A flat cable, 40 × 2.5 mm, feeds a vertically moving table, and this part carries its moving end. The table's side face is x 0; y runs up from the part's lower end and z out from the stage's mounting face. The table has M3 threads at y 14 and 30, z 60. The cable lies at z 55.5, centred on x 64.5, and leaves downward into a loop of about 20.6 mm inside radius toward the stage's back; it must never bend tighter than 18.75 mm here. A cap, 54 × 25 mm, presses it from the front, with M2.5 screws at x 41 and 88, y 12.5. A fixed lug passes behind, between x 0 and 30, and reaches z 39.5. Allow a 50 N knock at the cable. 200 a year.

The lug behind sets the lowest face at z 40.5, 1 mm clear of it. From a 4 mm foot on the table's side a 3 mm shelf runs out to a solid block, 54 mm wide, that brings the cable up to z 55.5.

The saddle is flat for 10 mm, then falls away at 19.5 mm radius toward the loop. A square edge there would kink the cable at every stroke; this radius stays above 18.75. The curve is cut 43 mm wide, which leaves 5.5 mm cheeks for the cap's screws.

A 4 mm gusset stiffens the shelf near the foot. Where it runs out, a 50 N knock 37 mm further along bends the bare shelf at 1850 / 37.5 = 49 MPa, low for 7075-T6. The piece is milled along y from both ends, then the saddle is cut and the foot drilled in a jig.

The model, in CadQuery:

```python
"""Cable bracket."""

import cadquery as cq

WIDTH = 165
SIDE = WIDTH / 2
TABLE_T = 10
HEIGHT = 65
TABLE_Z = HEIGHT - TABLE_T
SIDE_HOLE_Y = (38, 54)
CABLE_X = 147
CLAMP_W, CLAMP_SCREW_X = 54, 23.5
MOVING_Y, MOVING_L, SADDLE_Z = -68, 25, 55.5
SHELF_Z, SHELF_T, FOOT_T, FOOT_L, GUSSET_T, CORNER_R = 40.5, 3, 4, 35, 4, 5
MOUTH_W, MOUTH_L, MOUTH_R, MOUTH_ANGLE, MOUTH_FILLET = 43, 15, 19.5, 52, 3.2  # the saddle falls away in the curve of the loop
FOOT_SCREW_D = 3.4
CAP_SCREW_D, CAP_SCREW_PITCH, CAP_SCREW_DEPTH = 2.5, 0.45, 6

SIDE_HOLE_Z = TABLE_Z + TABLE_T / 2

middle = CABLE_X - SIDE
near, far = middle - CLAMP_W / 2, middle + CLAMP_W / 2
shelf = SHELF_Z + SHELF_T
toe = near - 2 * CORNER_R

profile = (
    cq.Workplane("XZ")
    .polyline([(0, SHELF_Z), (far, SHELF_Z), (far, SADDLE_Z), (near, SADDLE_Z), (near, shelf), (FOOT_T, shelf), (FOOT_T, HEIGHT), (0, HEIGHT)])
    .close()
    .extrude(-MOVING_L)
    .edges("|Y")
    .edges(cq.selectors.BoxSelector((0, 0, shelf - 1), (near + 1, MOVING_L, shelf + 1)))
    .fillet(CORNER_R)
)

gusset = (
    cq.Workplane("XZ")
    .polyline([(0, SHELF_Z), (near, SHELF_Z), (near, shelf), (toe, shelf), (FOOT_T, HEIGHT), (0, HEIGHT)])
    .close()
    .extrude(-GUSSET_T)
    .edges("|Y")
    .edges(cq.selectors.NearestToPointSelector((toe, GUSSET_T / 2, shelf)))
    .fillet(CORNER_R)
)

foot = cq.Workplane("XY", origin=(0, 0, SHELF_Z)).box(FOOT_T, FOOT_L, HEIGHT - SHELF_Z, centered=False)

# the mouth turns about the local x axis
mouth = (
    cq.Workplane("XZ", origin=(middle, MOUTH_L, SADDLE_Z - MOUTH_R))
    .placeSketch(
        cq.Sketch()
        .rect(MOUTH_W, MOUTH_L)
        .vertices()
        .fillet(MOUTH_FILLET)
        .moved(cq.Location((0, MOUTH_R + MOUTH_L / 2, 0)))
    )
    .revolve(MOUTH_ANGLE, (0, 0, 0), (1, 0, 0))
)

bracket = profile.union(gusset).union(foot).cut(mouth)

# foot screws
bracket = (
    bracket.copyWorkplane(cq.Workplane("YZ", origin=(FOOT_T, 0, 0)))
    .pushPoints([(-y - MOVING_Y, SIDE_HOLE_Z) for y in SIDE_HOLE_Y])
    .hole(FOOT_SCREW_D, FOOT_T)
)

# cap screws: tapped, with the drilled hole running on below the thread
bracket = (
    bracket.copyWorkplane(cq.Workplane("XY", origin=(middle, MOVING_L / 2, SADDLE_Z)))
    .pushPoints([(-CLAMP_SCREW_X, 0), (CLAMP_SCREW_X, 0)])
    .cboreHole(
        CAP_SCREW_D - CAP_SCREW_PITCH,
        CAP_SCREW_D,
        CAP_SCREW_DEPTH,
        CAP_SCREW_DEPTH + 2 * CAP_SCREW_PITCH,
    )
)

result = bracket
```
